The gearbox of a ball launcher sits in a tray under a column, and its cover is split along the middle. Design the left half. Datum: the column's post axis, x forward, y left, z from the table.

- Tray: a ledge at z 162 within x −126.15 to 17.15 and y up to 61.15. At x −53 it has a slot from y 57.85 to 59.65, down to the tray's floor at z 153, crossed at z 155.5 by a 2.2 mm screw from outside. The tray's rim is at z 164.
- Inside: a crank sweeps to y 54.6, up to z 237. Under it a gear plate, at z 191 to 193.5, reaches from x −118 to −44 and out to y 55. A fork reaches back to x −115, up to z 248.5.
- Fork and spring leave forward between z 230 and 250, out to y 18.1.
- Post Ø26 at the origin; shaft Ø8 at x −61, y 0. The column's underside is at z 210.
- Right half: from x −116 to −68 it has a gutter under the roof's seam, its floor at z 252.2 and its lip from y 2.
- The motor inside needs air.
- It must come off with column, shaft and fork in place.

Since the column blocks the way up, the half rises only a little and then leaves sideways. That movement shapes it.

It is a 2 mm ABS shell: a low part to z 188, which stays under the column, and a hump to z 256 over crank and fork. Post and shaft each get half a hole in the seam's edge, so they don't hold it back.

A tongue, 7 wide, reaches down into the tray's slot, where the one screw pinches it. Its tip is at z 153.2, so a lift of 11.5 mm brings it over the tray's rim. The front window starts at z 218. Lifted, its sill is at 229.5 and still passes under the fork.

A small rib under the roof's edge drops into the other half's gutter. It lines up the seam and rests there if someone presses on the roof. Ten slots, 1.5 × 39 mm, let air through.

CAD program (build123d, mm):

```python
"""Left feeder cover."""

import math
from build123d import *

CUT = Mode.SUBTRACT
WALL = 2
SMALL_CLEAR = 2.5
PIN_DRAFT = 0.6
COVE = WALL / 2
STIRRER = (-61, 0)
SHAFT_D = 8
Z_TRAY, Z_SEAM, Z_STEP, Z_HUMP = 151, 164, 188, 256
FEEDER = (-126, 17, -61, 61)
HUMP_REAR, HUMP_HALF, HUMP_FRONT, HUMP_TOE, HUMP_COVE = -122.5, 59.5, -52.5, -38, 8
VENTS, VENT_PITCH, VENT_WIDE, VENT_X, VENT_Z = 10, 3.5, 1.5, -92, (199, 238)
SEAM_GAP = 0.2
COVER_SCREW = (-53, 155.5)
FORK_WINDOW = (-13.5, 19.5, 218, 251)
GUTTER = (-116, -68, -2, 3.5)
TONGUE = (57.6, 59.85)
TONGUE_WIDE = 7
POST_D = 26
ALONG_X = Plane.YZ  # x, y, z of this plane are the machine's y, z, x
ALONG_Y = Plane.XZ  # x, y, z of this plane are the machine's x, z, -y


def inset(box, by):
    return box[0] + by, box[1] - by, box[2] + by, box[3] - by


def centred(wide, high, at=(0, 0)):
    return at[0] - wide / 2, at[0] + wide / 2, at[1] - high / 2, at[1] + high / 2


def plan(box, z, r=0.0, on=Plane.XY):
    with BuildSketch(on.offset(z)) as sketch:
        with Locations(((box[0] + box[1]) / 2, (box[2] + box[3]) / 2)):
            if r > 0:
                RectangleRounded(box[1] - box[0], box[3] - box[2], r)
            else:
                Rectangle(box[1] - box[0], box[3] - box[2])
    return sketch.sketch


def shape(points, z=0.0, on=Plane.XY, r=0.0):
    with BuildSketch(on.offset(z)) as sketch:
        with BuildLine():
            Polyline(*points, close=True)
        make_face()
        if r:
            fillet(sketch.vertices(), r)
    return sketch.sketch


def block(box, z0, z1, r=0.0, draft=1.0, mode=Mode.ADD, on=Plane.XY):
    """A drafted extrusion: it has the size of box at z0 and narrows toward z1."""
    less = abs(z1 - z0) * math.tan(math.radians(draft))
    if draft:
        loft([plan(box, z0, r, on), plan(inset(box, less), z1, max(r - less, r / 4), on)], ruled=True, mode=mode)
    else:
        extrude(plan(box, z0, r, on), abs(z1 - z0), dir=on.z_dir * math.copysign(1, z1 - z0), mode=mode)


def hollow(box, z0, z1, r=0.0, draft=1.0, cove=COVE, on=Plane.XY):
    """A drafted pocket from its mouth at z0 to its floor at z1, which is rounded into its walls."""
    with BuildPart() as room:
        block(box, z0, z1, r, draft, on=on)
        fillet(room.edges().group_by(Axis(on.origin, on.z_dir))[-1 if z1 > z0 else 0], cove)
    add(room.part, mode=CUT)


def pegs(places, d, z0, z1, draft=0.6, mode=Mode.ADD, on=Plane.XY):
    """Drafted bosses, or cored holes: d across at z0, narrowing toward z1."""
    radii = d / 2, d / 2 - abs(z1 - z0) * math.tan(math.radians(draft))
    with Locations(*[on.location * Pos(x, y, (z0 + z1) / 2) for x, y in places]):
        if draft:
            Cone(*radii[:: 1 if z1 > z0 else -1], abs(z1 - z0), mode=mode)
        else:
            Cylinder(d / 2, abs(z1 - z0), mode=mode)


def holes(places, d, z0, z1, draft=0.0, on=Plane.XY):
    pegs(places, d, z0, z1, draft, CUT, on)


AXIS = [(0, 0)]
Z_LIP = Z_SEAM - 2
Z_GUTTER = Z_HUMP - WALL - 3


def hump_front(z, wall):
    lean = (HUMP_TOE - HUMP_FRONT) / (Z_HUMP - Z_STEP)
    return HUMP_TOE - lean * (z - Z_STEP) - wall * math.hypot(1, lean)


def hump(wall):
    """The feeder's tall part, less a wall; its foot is buried in the low part."""
    deck, top, low, toe = Z_STEP - wall - 0.3, Z_HUMP - wall, Z_STEP - 12, HUMP_TOE + 16
    with BuildPart() as body:
        with BuildSketch(ALONG_Y) as side:
            Polygon((-140, low), (toe, low), (toe, deck), (hump_front(deck, wall), deck), (hump_front(top, wall), top), (-140, top), align=None)
            fillet(side.vertices().sort_by_distance((hump_front(deck, wall), deck, 0))[0], HUMP_COVE + wall)
        extrude(amount=70, both=True)
        block(inset((HUMP_REAR, 0, -HUMP_HALF, HUMP_HALF), wall - 0.2), low - 1, Z_HUMP + 1, 0, 1, Mode.INTERSECT)
        if wall in (0, WALL):
            crease = [e for e in body.edges() if e.center().Z > low + 1 and e.center().X < toe - 0.1]
            fillet([e for e in crease if abs(e.center().Y) > 1 or e.center().Z > top - 0.1], COVE if wall else 2.5)
    return body.part


def seam(side, z):
    """The edge of the left (1) or right (-1) cover half, as (y, z); the seam leans by the draft."""
    return (Z_HUMP - z) * math.tan(math.radians(PIN_DRAFT)) + side * SEAM_GAP / 2, z


def beside_seam(side, toward):
    """The section of all that lies to one side of a half's edge."""
    return shape([seam(side, Z_TRAY), seam(side, Z_HUMP), (toward * 90, Z_HUMP), (toward * 90, Z_TRAY)], -150, ALONG_X)


def cover_half(side):
    """Each half lifts out of the tray and comes away sideways, with the column in place."""
    vents = [(VENT_X + VENT_PITCH * (k - (VENTS - 1) / 2), sum(VENT_Z) / 2) for k in range(VENTS)]
    block(FEEDER, Z_LIP, Z_STEP, 4.5)
    fillet(edges().group_by(Axis.Z)[-1], 1.1)
    add(hump(0))
    hollow(inset(FEEDER, WALL), Z_LIP, Z_STEP - WALL, 2.5)
    add(hump(WALL), mode=CUT)
    extrude(beside_seam(side, -side), 200, dir=(1, 0, 0), mode=CUT)
    block(FORK_WINDOW, HUMP_FRONT - 4, HUMP_TOE, 0, 0, CUT, ALONG_X)
    holes([STIRRER], SHAFT_D + 1, Z_GUTTER, Z_HUMP)
    holes(AXIS, POST_D + 0.6, Z_STEP - 3, Z_STEP + 1)
    block(centred(TONGUE_WIDE, TONGUE[1] - TONGUE[0], (COVER_SCREW[0], side * sum(TONGUE) / 2)), Z_STEP - WALL + 0.5, Z_TRAY + WALL + 0.2, 0, 0.5)
    chamfer(edges().group_by(Axis.Z)[0].sort_by(Axis.Y)[-1 if side > 0 else 0], 0.6)  # leads the tongue in, and clears the tray's corner
    holes([COVER_SCREW], SMALL_CLEAR, 0, -side * FEEDER[3], on=ALONG_Y)
    for vent in vents:
        block(centred(VENT_WIDE, VENT_Z[1] - VENT_Z[0], vent), 0, -side * FEEDER[3], 0, 0, CUT, ALONG_Y)


(rear, front, _, left), tip, roof = GUTTER, Z_GUTTER + 1.4, Z_HUMP - WALL
with BuildPart() as cover:
    cover_half(1)
    extrude(shape([seam(1, roof), seam(1, tip), (left - 2, tip), (left - 1.7, tip + 0.3), (left - 1.7, roof)], rear, ALONG_X), front - rear, dir=(1, 0, 0))

result = cover.part
```
